Holds the edge of a drone's plastic canopy to the body.

- Stands between two flat plates 43 mm apart. Each plate has a 3.4 mm hole for an M3 x 8 screw, on one vertical line; the plates are 2.5 mm thick.
- At mid-height the canopy's inner face is 5.8 mm outside that line. It leans inward 3° towards the top and has a 3.4 mm hole there, square to the wall, for an M3 x 8 screw. The wall is 1.5 mm thick.
- At four of the six places an arm tube runs 13.9 mm behind the canopy's inner face, and tube clamps leave 34 mm of free length along it.
- Load: under 10 N of wind on the whole canopy, plus handling.
- Outdoors, with spray and rinsing.
- 1,200 a year.

Three screws enter this post, two from the plates and one from the canopy, so it is a small block with three M3 threads. I mill it from 6061, which holds threads that are undone at service. The threads are made in a jig.

It is 43 mm high and 10 mm wide. The back lies 10 mm behind the canopy face at mid-height, which leaves 3.9 mm to the arm tube. The front leans 3°, so the canopy wall lies flat on it and is not bent by its screw. The cross hole is square to that face.

The end threads are 8 mm deep and their drillings stop 9.5 mm in, about 10 mm short of the cross hole, so the screws cannot meet. The end holes keep at least 2.7 mm of metal in front and behind. Wind load is trivial; the threads set the size.

The model, in build123d:

```python
"""Canopy post. Stands between the plates; its face at +x leans with the canopy's skirt.

The origin is on that face at mid-height, 5.8 mm outside the line of the plates' holes; z is up.
"""

import math
from build123d import *

PITCH = {3: 0.5, 4: 0.7, 5: 0.8, 6: 1}
DECK = 43
POST_THREAD = 8
CANOPY_DRAFT = 3
LEAN = math.tan(math.radians(CANOPY_DRAFT))
POST_BACK = 10
POST_HOLE = 5.8
POST_THICK = 10
FLIP = Rot(180, 0, 0)


def turned(outside, bore=()):
    """The body that an outline and its bore sweep about z."""
    with BuildPart() as part:
        with BuildSketch(Plane.XZ):
            Polygon(*outside, *(bore[::-1] or [(0, outside[-1][1]), (0, outside[0][1])]), align=None)
        revolve(axis=Axis.Z)
    return part.part


def tapped(d, deep):
    """The room of a blind tapped hole that runs down from z = 0; it is drilled three pitches deeper."""
    core, floor = (d - PITCH[d]) / 2, -deep - 3 * PITCH[d]
    return turned([(core, floor), (core, -deep), (d / 2, -deep), (d / 2, 0)])


with BuildPart() as part:
    with BuildSketch(Plane.XZ):
        Polygon((-POST_BACK, -DECK / 2), (DECK / 2 * LEAN, -DECK / 2), (-DECK / 2 * LEAN, DECK / 2), (-POST_BACK, DECK / 2), align=None)
    extrude(amount=POST_THICK / 2, both=True)
    with Locations(Pos(-POST_HOLE, 0, -DECK / 2) * FLIP, Pos(-POST_HOLE, 0, DECK / 2)):
        add(tapped(3, POST_THREAD), mode=Mode.SUBTRACT)
    with Locations(Rot(0, 90 - CANOPY_DRAFT, 0)):
        Cylinder(1.5, 3 * POST_BACK, mode=Mode.SUBTRACT)

result = part.part
```
